The outer wing of our drone hangs on a 25 mm square aluminium tube that stops 350 mm from the wing joint. Beyond that, a web must take over the bending. Please design it; we use 24 a year.

It stands against the tube's rear face, 77.5 mm behind the root leading edge, and starts behind a root rib that ends 6.2 mm from the joint. The room between the skins' bonding faces is 32.5 mm high at the root, 30 at 350 mm out, 28 at 570 and 19 at 870. The lower face is flat; the upper one curves.

A smaller web on the tube's front face helps as far as 570 mm. At 3 g the wing bends with 33 N m at 350 mm, 14 N m at 570 and 2 N m at 870. Six ribs butt against the rear face between 235 and 840 mm.

The web has to fill a height that changes along a curve. Laser-cut plywood follows that curve at no extra work, and it bonds to tube, ribs and skins with one glue.

I use 4 mm aircraft plywood, 864 mm long. It overlaps the tube by 344 mm, so the load passes through a long glue line.

At the tube's end this web takes about 19 of the 33 N m: 19,000 / 600 mm³ = 32 MPa. At 570 mm it stands alone with 14 N m: 14,000 / 510 = 27 MPa. Aircraft plywood carries about twice that along its face grain, and the skins help.

It stops 870 mm from the joint, where only 2 N m remains for the skins. The ends are square, and there are no holes to weaken it.

The model, in OpenSCAD:

```openscad
// Main spar. x runs outward from the drone's middle, with the wing joint at x = 550; y = 0 is the middle of the web's thickness, and z = 0 the wing's flat underside.

$fn = 96;

SKIN = 1.3;
BOND = 0.18; // bond line
FRAME_T = 4;
HEAVY_T = 6;
JOINT_X = 550;
TIP_X = 1540;
HINGE_Y = 207; // one straight hinge line along the underside
HINGE_GAP = 0.8;
AFT_ROOT = 73; // chord behind the hinge line
AFT_TIP = 42;
SWEEP = 18; // the leading edge falls back by a straight share and a share that curls in at the tip
SWEEP_CURL = 62;
// section: depth, nose height, angle and thickness of the trailing edge
THICKNESS = 0.127;
NOSE_Z = 8;
WEDGE = 12;
EDGE = 1.7;
REAR_Y = HINGE_Y - HINGE_GAP; // where the skins end
SPAR_Y = 65;
SPAR = 25;
MAIN_SPAR_END = 1420;
SIDES = [1, -1];

function last(list) = list[len(list) - 1];

// A control polygon moved by depth to the right of its run.
function inset(polygon, depth) =
    let (
        legs = [for (i = [0 : len(polygon) - 2])
            (polygon[i + 1] - polygon[i]) / norm(polygon[i + 1] - polygon[i])],
        normals = [for (leg = concat([legs[0]], legs, [last(legs)])) [leg[1], -leg[0]]]
    )
    [for (i = [0 : len(polygon) - 1])
        let (m = normals[i], n = normals[i + 1])
        polygon[i] + (m + n) * (depth / (1 + m * n))];

function wing_aft(x) = AFT_ROOT + (AFT_TIP - AFT_ROOT) * max(x - JOINT_X, 0) / (TIP_X - JOINT_X);

function wedge(y, edge) = [y, EDGE + (edge - y) * tan(WEDGE)];

// Upper and lower side at x, depth under the surface, from the nose to the rear: Bezier polygons and lines in [y, z].
function wing_curves(x, depth = 0) =
    let (
        out = max(x - JOINT_X, 0) / (TIP_X - JOINT_X),
        nose = SWEEP * out + SWEEP_CURL * pow(out, 4),
        front = HINGE_Y - nose,
        edge = HINGE_Y + wing_aft(x),
        crest = THICKNESS * (edge - nose),
        straight = HINGE_Y - 20,
        rise = inset([
            [nose, NOSE_Z + BOND / 2],
            [nose, 0.55 * NOSE_Z + 0.45 * crest],
            [nose + 0.16 * front, crest],
            [nose + 0.4 * front, crest]
        ], depth),
        fall = inset([
            [nose + 0.4 * front, crest],
            [nose + 0.55 * front, crest],
            wedge(straight - 0.16 * front, edge),
            wedge(straight, edge)
        ], depth),
        chin = inset([
            [nose, NOSE_Z - BOND / 2],
            [nose, 1],
            [nose + 0.05 * front, 0],
            [nose + 0.2 * front, 0]
        ], -depth)
    )
    [
        [rise, fall, [last(fall), [REAR_Y, wedge(REAR_Y, edge)[1] - depth / cos(WEDGE)]]],
        [chin, [last(chin), [REAR_Y, depth]]]
    ];

function bezier(p, t) =
    len(p) == 1 ? p[0]
    : bezier([for (i = [0 : len(p) - 2]) (1 - t) * p[i] + t * p[i + 1]], t);

// Height of a Bezier run at y, by bisection.
function run_height(run, y, low = 0, high = 1, rounds = 30) =
    let (t = (low + high) / 2, p = bezier(run, t))
    rounds == 1 ? p[1]
    : p[0] < y ? run_height(run, y, t, high, rounds - 1)
    : run_height(run, y, low, t, rounds - 1);

// How high that side of a section lies at y.
function height(side, y) = run_height([for (run = side) if (last(run)[0] >= y) run][0], y);

function spread(start, end, count) = [for (k = [0 : count - 1]) start + (end - start) * k / (count - 1)];

// Slopes per station of a smooth cubic spline; the two end slopes stay fixed.
function relax(z, m, rounds = 30) =
    rounds == 0 ? m
    : relax(z, [for (i = [0 : len(z) - 1])
        i == 0 || i == len(z) - 1 ? m[i]
        : (3 * (z[i + 1] - z[i - 1]) - m[i - 1] - m[i + 1]) / 4], rounds - 1);

function slopes(z) =
    let (
        n = len(z) - 1,
        first_slope = (-11 * z[0] + 18 * z[1] - 9 * z[2] + 2 * z[3]) / 6,
        last_slope = (11 * z[n] - 18 * z[n - 1] + 9 * z[n - 2] - 2 * z[n - 3]) / 6
    )
    relax(z, [for (i = [0 : n]) i == 0 ? first_slope : i == n ? last_slope : 0]);

// Points [x, z] of the spline through heights z at evenly spaced stations.
function spline(z, start, end) =
    let (m = slopes(z), n = len(z) - 1)
    [for (k = [0 : $fn])
        let (
            u = n * k / $fn,
            i = min(floor(u), n - 1),
            t = u - i,
            s = 1 - t
        )
        [
            start + (end - start) * k / $fn,
            s * s * (z[i] * (1 + 2 * t) + m[i] * t)
                + t * t * (z[i + 1] * (3 - 2 * t) - m[i + 1] * s)
        ]];

MAIN_SPAR_Y = SPAR_Y + (SPAR + FRAME_T + BOND) / 2;
SPAR_START = JOINT_X + HEAVY_T + 1.5 * BOND;
y = MAIN_SPAR_Y;
thick = FRAME_T;
start = SPAR_START;
end = MAIN_SPAR_END;

stations = spread(start, end, 9);
curves = [for (x = stations) wing_curves(x, SKIN + BOND)];
top = [for (c = curves) min([for (s = SIDES) height(c[0], y + s * thick / 2)])];
bottom = [for (c = curves) height(c[1], y - thick / 2)];

module web() {
    upper = spline(top, start, end);
    lower = spline(bottom, start, end);
    rotate([90, 0, 0])
        linear_extrude(height = thick, center = true)
            polygon(concat(lower, [for (i = [len(upper) - 1 : -1 : 0]) upper[i]]));
}

web();
```
